- One pivot for several small moving pieces in a server rail, 16 to a pair: 1.6 million a year.
- Fixed in sheet 1 mm thick, in a 3.1 hole.
- Turning on it, one at a time: levers 1.5 thick or an ear 1.2 thick, each with a hole 4.2 wide; or a wire spring's loop, 4.2 inside and 1.4 tall.
- They must turn freely after riveting and never slip off.
- Worst load: a locking lever pushes sideways with 550 N, centred 0.85 from the sheet.
- Room: 3.6 on the lever's side of the sheet, 0.7 on the other.

Riveting must not clamp the lever, so the press squeezes a shoulder and not the moving piece. The shoulder is 4 across and 1.7 long: 0.2 of end play for a 1.5 lever, and enough height for the spring's loop.

A head 7 across and 0.8 thick keeps everything on, and the whole stands 2.5 above the sheet. On the far side the 3 mm shank is upset to 4.5 across and only 0.5 high, inside the 0.7 allowed.

At 550 N the shank shears at 78 MPa. If it got no help from the shoulder, it would bend at 550 × 0.85 / 2.65 = 176 MPa, which cold-worked C10C stands.

One size for every pivot justifies its own heading tools at this number. It is cold-headed and zinc plated.

CAD program (CadQuery, mm):

```python
"""Lock rivet."""

import cadquery as cq

T = 1
RIVET_D = 3
SHOULDER_D = 4
SHOULDER_L = 1.7


def rivet_tail(grip, staked=True):
    r, head_r, head_h = RIVET_D / 2, 2.25, 0.5
    return [(r, -grip), (head_r, -grip), (head_r, -grip - head_h)] if staked else [(r, -grip - head_h * (head_r / r) ** 2)]


grip = T
staked = True
profile = [(3.2, SHOULDER_L + 0.8), (3.5, SHOULDER_L + 0.5), (3.5, SHOULDER_L), (SHOULDER_D / 2, SHOULDER_L), (SHOULDER_D / 2, 0),
           (RIVET_D / 2, 0), *rivet_tail(grip, staked)]

result = (
    cq.Workplane("XZ")
    .polyline([(0, profile[0][1]), *profile, (0, profile[-1][1])])
    .close()
    .revolve(360, (0, 0, 0), (0, 1, 0))
)
```
